The inlet of a smoke fan is closed by a domed wire guard, so that nobody can reach the blades. This is its innermost ring.

Radii are from the fan's axis, heights outward from the outer face of the guard's rim, on which the spokes stand, in mm.
- Sixteen wire spokes, 6 mm thick, rise towards the middle at 16°. Their centre line is at height 156 where the radius is 105.
- A centre disc ends at radius 85, height 163.
- The next ring, also of 6 mm wire, is centred at radius 130, height 155.
- Slots in the guard should be about 20 mm wide at most, measured between the wires.
- Air rushes through it; it meets spray, heat and an occasional push by hand.
- 30 a year.

Without this ring, the space between disc and next ring would be about 43 mm wide, twice what is allowed. One wire has to split it so that neither side exceeds 20 mm.

With 6 mm wire on a radius of 105 mm, the inner gap is 17 mm and the outer one 20 mm, measured along the slope. Thinner wire would open the slots or bend under a hand. Thicker wire would only block air.

The ring lies on the outside of the spokes and is resistance welded at all sixteen crossings, so a push presses it onto them. Between two spokes only about 40 mm of wire spans freely, which keeps it stiff.

I use 304 stainless because paint does not last on welded wire in spray. The wire is rolled to a circle and butt welded, a job that needs no tool of its own.

CAD program (FreeCAD, mm):

```python
"""Guard ring A, the innermost. z = 0 is the middle of its wire, which lies at height 162 in the guard; +z points outward."""

import FreeCAD as App
import Part
from FreeCAD import Vector

WIRE_D = 6
FIRST_RING = 105

ring = Part.makeTorus(FIRST_RING, WIRE_D / 2, Vector(0, 0, 0), Vector(0, 0, 1))

result = ring
Part.show(result)
```
